We need a collar that holds a patient's handgrip arm on the upright of a walking trainer's table. A helper sets its height and angle with a hex key, then it must stay put.

Datum: the upright's axis, at the height of the arm.
- The upright is a painted steel tube, 25 mm outside. It is free from 92 mm below the datum to 38 mm above. Lower down, a rail passes 1.5 mm beside it when the frame is at its narrowest.
- The arm is a steel tube, 25 mm outside, that comes in level from the front and is welded on. It ends 12.9 mm from the axis.
- The hand pulls with 100 N at a point 167 mm forward, 63 mm to the side and 176 mm up. That twists the collar round the upright with 18 N m.

Fit 200 a year to left and right sides alike.

To slide by hand and then clamp, the collar needs a little play and screws that close it. I saw it from S355 tube, 35 mm outside with a 4.8 mm wall, so the bore of 25.4 mm clears the upright by 0.2 mm a side. The wall is thick enough for six turns of M5 thread, so no nuts or bosses are needed.

Four M5 screws press on the upright in two opposed pairs, at right angles to the arm and clear of its weld. They sit 19 mm above and below the middle. Holding 18 N m at a radius of 12.5 mm takes 1.44 kN, or 360 N of grip per screw, which has to be proved by test.

At 66 mm long the collar resists tilting and still leaves room to slide down. The 25 mm side hole takes the arm. The shape is symmetrical, so it fits either side.

The part in FreeCAD (millimetres):

```python
"""Handle collar."""

import FreeCAD as App
import Part
from FreeCAD import Vector

HANDLE_TUBE = dict(type="tube", d=25, wall=1.5)
COLLAR_TUBE = dict(type="tube", d=35, wall=4.8)  # to take an M5 thread
HANDLE_COLLAR_LENGTH, HANDLE_SCREW_DZ = 66, 19


def length_of(stock, start, end):
    base = Vector(0, 0, start)
    outer = Part.makeCylinder(stock["d"] / 2, end - start, base)
    inner = Part.makeCylinder(stock["d"] / 2 - stock["wall"], end - start, base)
    return outer.cut(inner)


HANDLE_SCREWS = [(Vector(0, 0, z), Vector(s, 0, 0)) for s in (1, -1) for z in (-HANDLE_SCREW_DZ, HANDLE_SCREW_DZ)]


def make_handle_collar():
    collar = length_of(COLLAR_TUBE, -HANDLE_COLLAR_LENGTH / 2, HANDLE_COLLAR_LENGTH / 2)
    collar = collar.cut(Part.makeCylinder(HANDLE_TUBE["d"] / 2, 20, Vector(0, 0, 0), Vector(0, -1, 0)))
    for position, direction in HANDLE_SCREWS:
        collar = collar.cut(Part.makeCylinder(2.5, 20, position, direction))  # M5
    return collar


result = make_handle_collar()
Part.show(result)
```
